A small gear that brings power to a walking toy's crankshaft and carries the wheel for its speed governor. Datum: midway between the motor plates, the right one's inner face at x = -11; in mm.

- Crankshaft: steel, with a knurled seat of 2.65 diameter from x = -10.45 to -5.7, where a 3.2 shoulder stops this part. It is pushed in from the left.
- Driving wheel: 36 teeth, module 0.4, 20 degrees, shift -0.3, at 9.6 centres, lying at x = -8.9 to -8.4. Ratio 3:1.
- Governor wheel: brass, 0.5 thick, bore 3.8, right face at x = -7.4; turns with this part.
- This part's right end locates the shaft against the plate with 0.25 of play.
- Torque up to 23 N mm; 180 rpm, oiled.
- 20,000 a year.

Ratio and centres give 12 teeth of module 0.4, and a shift of +0.3 keeps them from being undercut. The part is turned from C10C bar, bored and hobbed.

The teeth run from x = -10.75 to -7.4. That covers the driving wheel with room on both sides and puts the end face 0.25 mm from the plate. The bore is 2.6 mm, a 0.05 mm press on the knurled seat, with a small chamfer where the shaft enters. Under the teeth 0.7 mm of wall remains.

To the left of the teeth is a knurled seat of 3.85 mm for the governor wheel. It is thinner than the 4.04 mm root circle, so the hob can run out over it, and the ends of the teeth make the wheel's shoulder. The wheel is pressed on, and a ring punch then stakes the seat's metal against its face. This is done before the shaft goes in.

The part in build123d (millimetres):

```python
"""Crank pinion, built along z, which stands for the brief's x; the origin is the brief's datum."""

from math import acos, cos, degrees, pi, radians, sin, sqrt, tan
from build123d import *

PLATE_GAP = 22
MODULE, PRESSURE_ANGLE, SHIFT, BACKLASH = 0.4, 20, 0.3, 0.04
CRANK_PINION_TEETH = 12
WHEEL_T = 0.5
END_PLAY = 0.25
PRESS = 0.05
LEAD_IN = 0.3
CRANK_WHEEL_X = -7.4
CRANK_BORE = 3.8
SEAT_L = 1.7
STAKE_RIM = 0.3
PINION_BORE = 2.6
PINION_LEAD = 0.15
PLATE_X = PLATE_GAP / 2
SHOULDER_X = PLATE_X - END_PLAY  # from the datum to this part's right end


def polar(radius, angle, centre=(0, 0)):
    return (centre[0] + radius * cos(radians(angle)), centre[1] + radius * sin(radians(angle)))


SIGNS = (-1, 1)


def edges_at(part, axis, position):
    """The edges that lie wholly in the plane at that position along the axis."""
    k = (Axis.X, Axis.Y, Axis.Z).index(axis)
    return part.edges().filter_by(lambda e: all(abs(tuple(e @ u)[k] - position) < 1e-4 for u in (0, 0.5, 1)))


def gear_outline(teeth, shift):
    """Involute teeth, one of them on the x axis."""
    pitch, angle = MODULE * teeth / 2, radians(PRESSURE_ANGLE)
    base, tip, root = pitch * cos(angle), pitch + MODULE * (1 + shift), pitch - MODULE * (1.25 - shift)

    def half(radius):
        roll = acos(min(base / radius, 1))
        return degrees((MODULE * (pi / 2 + 2 * shift * tan(angle)) - BACKLASH) / (2 * pitch) + tan(angle) - angle - tan(roll) + roll)

    start = max(base, root)
    flank = (start, (start + tip) / 2, tip)
    with BuildSketch() as outline:
        with BuildLine():
            for k in range(teeth):
                at = 360 * k / teeth
                for s in SIGNS:
                    ThreePointArc(*(polar(r, at + s * half(r)) for r in flank))
                    if root < base:
                        Line(polar(root, at + s * half(root)), polar(base, at + s * half(base)))
                Line(polar(tip, at - half(tip)), polar(tip, at + half(tip)))
                Line(polar(root, at + half(root)), polar(root, at + 360 / teeth - half(root)))
        make_face()
    return outline.sketch


def tip_diameter(teeth):
    return MODULE * (teeth + 2 + 2 * SHIFT)


def turned(steps):
    """The half section of a shaft from its steps (diameter, from, to), with a lead-in at each end."""
    (d0, start, _), (d1, _, end) = steps[0], steps[-1]
    points = [(d / 2, z) for d, low, high in steps for z in (low, high)]
    return [(0, start), (d0 / 2 - LEAD_IN, start), (d0 / 2, start + LEAD_IN), *points[1:-1], (d1 / 2, end - LEAD_IN), (d1 / 2 - LEAD_IN, end), (0, end)]


def shaft(steps, teeth=None):
    """A turned shaft; with teeth, its thickest step is a pinion."""
    with BuildPart() as piece:
        with BuildSketch(Plane.XZ):
            Polygon(*turned(steps), align=None)
        revolve(axis=Axis.Z)
        if teeth:
            d, low, high = max(steps)
            with BuildSketch(Plane.XY.offset(low)):
                Circle(d)
                add(gear_outline(teeth, SHIFT), mode=Mode.SUBTRACT)
            extrude(amount=high - low, mode=Mode.SUBTRACT)
    return piece.part


CRANK_PINION_STEPS = [(tip_diameter(CRANK_PINION_TEETH), -SHOULDER_X, CRANK_WHEEL_X), (CRANK_BORE + PRESS, CRANK_WHEEL_X, CRANK_WHEEL_X + SEAT_L)]
PINION_SEAT = (LEAD_IN - SHOULDER_X, CRANK_WHEEL_X + SEAT_L)


def ring_staked(pinion, bore, face, way):
    """A ring punch shaves the knurled seat and piles its metal up against the wheel's face."""
    seat_d, rim_d, shaved_l = bore + PRESS, bore + 2 * STAKE_RIM, SEAT_L - WHEEL_T - STAKE_RIM
    with BuildPart() as staked:
        add(pinion)
        with BuildSketch(Plane.XY.offset(face)):
            Circle(rim_d / 2)
            Circle(bore / 2, mode=Mode.SUBTRACT)
        extrude(amount=way * STAKE_RIM)
        with BuildSketch(Plane.XY.offset(face + way * STAKE_RIM)):
            Circle(rim_d / 2)
            Circle(sqrt(seat_d**2 - (rim_d**2 - seat_d**2) * STAKE_RIM / shaved_l) / 2, mode=Mode.SUBTRACT)
        extrude(amount=way * SEAT_L, mode=Mode.SUBTRACT)
    return staked.part


staked = True

with BuildPart() as pinion:
    add(shaft(CRANK_PINION_STEPS, CRANK_PINION_TEETH))
    Cylinder(PINION_BORE / 2, PLATE_GAP, mode=Mode.SUBTRACT)
    chamfer(edges_at(pinion, Axis.Z, PINION_SEAT[1]).sort_by(SortBy.RADIUS)[0], PINION_LEAD)

result = ring_staked(pinion.part, CRANK_BORE, CRANK_WHEEL_X + WHEEL_T, 1) if staked else pinion.part
```
